Close the top of the mast's 40 mm tube (37 mm bore) and guide the 24 mm anodised tube that slides out of it. The datum is the 40 mm tube's upper end.

At full height a piston on the inner tube stands 3 mm short of your lower face, which lies 26 mm down and must stop the piston if it overruns. A fixed 3 mm rod stands 15.3 mm from the axis, on the right as seen from the rear, and ends 19 mm down; steady its tip. Two M3 × 7 spring plungers, 21 mm down and 15° to each side of the rear, push the inner tube forward against your bore. A felt ring, 29 mm outside and 3 thick, must wipe the tube near the top.

When the mast is down, your top sinks into a ring of 40.1 mm bore, and the camera's neck comes to within 20 mm above the datum. The tubes run dry. Five a year.

Guide, stop and wiper holder in one piece: acetal slides dry on anodised aluminium and takes the piston's knock, and all its round shapes can be turned.

The bore is 24.1 mm and is turned to suit its tube, because every tenth of play shows at the camera. The body is 36.75 mm across and reaches 26 mm into the outer tube, where its end face is the stop. A 6 mm cap rests on the tube's end. It is 40 mm across, flush with the tube, as anything larger would catch in the ring below.

The felt sits in a groove 3 mm wide and 29 mm across, 2 mm under the top. It is folded to go in, so no cover is needed.

Four M2 threads, 6 mm below the tube's end, take countersunk screws that stay flush. Two M3 threads hold the plungers. A blind 3.1 mm hole, 8 mm deep, takes the rod's last 7 mm.

The model, in FreeCAD:

```python
"""Upper collar. z = 0 is its lower face, 26 below the 40 mm tube's upper end; the rear is at +y."""

import math
import FreeCAD as App
import Part
from FreeCAD import Vector


def sin(degrees):
    return math.sin(math.radians(degrees))


def cos(degrees):
    return math.cos(math.radians(degrees))


UP = Vector(0, 0, 1)
TUBE_PLAY, COLLAR_PLAY = 0.25, 0.1  # of whatever fits drawn tube; the mast's collars are turned to suit their tubes
FLOOR_Z = 42
FLOOR_T = 6
FLOOR_TOP = FLOOR_Z + FLOOR_T
LOWER_TOP = 715
LOWER_D, UPPER_D, CAP_H = 40, 24, 6
SPIGOT_TOP = 42
FOOT_CAP_T = 3
TUBE_SCREW_ANGLES = (45, 135, 225, 315)
LOWER_STROKE, LOWER_LEAD, UPPER_LEAD = 284, 2, 1.5
UPPER_STROKE = LOWER_STROKE * UPPER_LEAD / LOWER_LEAD
LOWER_OVER, UPPER_OVER = 2, 3
LOWER_WALL = 1.5
CARRIER_H = 45
UPPER_PISTON_H = 40
LOWER_Z = FLOOR_TOP + SPIGOT_TOP + FOOT_CAP_T + LOWER_OVER + LOWER_STROKE  # underside of the lower piston
UPPER_Z = LOWER_Z + CARRIER_H + UPPER_OVER + UPPER_STROKE  # underside of the upper piston
COLLAR_PIN_Z = 20
WIPER_T = 3
WIPER_W = 2.5
UPPER_PLUNGER_M, UPPER_PLUNGER_ANGLES, UPPER_PLUNGER_Z = 3, (75, 105), 5  # z from the collar's underside
WAY_R = 15.3
ROD_D = 3
ROD_SOCKET = 8


def polar(r, angle, z=0):
    """A point at an angle from +x."""
    return Vector(r * cos(angle), r * sin(angle), z)


def drilled(at, along, d, depth):
    """The cutter of a hole; it starts 0.5 outside the mouth."""
    return Part.makeCylinder(d / 2, depth + 0.5, at - along * 0.5, along)


def radial(r, angle, z):
    """Mouth and direction of a hole that points at the axis."""
    return polar(r, angle, z), polar(-1, angle)


LOWER_BORE = LOWER_D - 2 * LOWER_WALL
UPPER_COLLAR_Z = UPPER_Z + UPPER_PISTON_H + UPPER_OVER
UPPER_COLLAR_L = LOWER_TOP - UPPER_COLLAR_Z


def stage_threads(z):
    """For the flush screws that hold the lower tube."""
    return [drilled(*radial(LOWER_BORE / 2, a, z), 2, 8.5) for a in TUBE_SCREW_ANGLES]


# The half section, with the edges that stand out chamfered
edge, step_edge = 0.5, 0.3
spigot_r = (LOWER_BORE - TUBE_PLAY) / 2
cap_r = LOWER_D / 2
cap_z = UPPER_COLLAR_L - CAP_H
bore_r = (UPPER_D + COLLAR_PLAY) / 2
section = [
    (spigot_r - edge, 0),
    (spigot_r, edge),
    (spigot_r, cap_z),
    (cap_r - step_edge, cap_z),
    (cap_r, cap_z + step_edge),
    (cap_r, UPPER_COLLAR_L - edge),
    (cap_r - edge, UPPER_COLLAR_L),
    (bore_r + edge, UPPER_COLLAR_L),
    (bore_r, UPPER_COLLAR_L - edge),
    (bore_r, edge),
    (bore_r + edge, 0),
]
points = [Vector(r, 0, z) for r, z in section]
collar = Part.Face(Part.makePolygon(points + points[:1])).revolve(Vector(0, 0, 0), UP, 360)

groove = Part.makeCylinder(UPPER_D / 2 + WIPER_W, WIPER_T, Vector(0, 0, UPPER_COLLAR_L - 2 - WIPER_T))
holes = [drilled(Vector(-WAY_R, 0, 0), UP, ROD_D + 0.1, ROD_SOCKET), *stage_threads(COLLAR_PIN_Z),
         *[drilled(*radial(LOWER_BORE / 2, a, UPPER_PLUNGER_Z), UPPER_PLUNGER_M, 7) for a in UPPER_PLUNGER_ANGLES]]

result = collar.cut(groove)
for hole in holes:
    result = result.cut(hole)
result = result.removeSplitter()
Part.show(result)
```
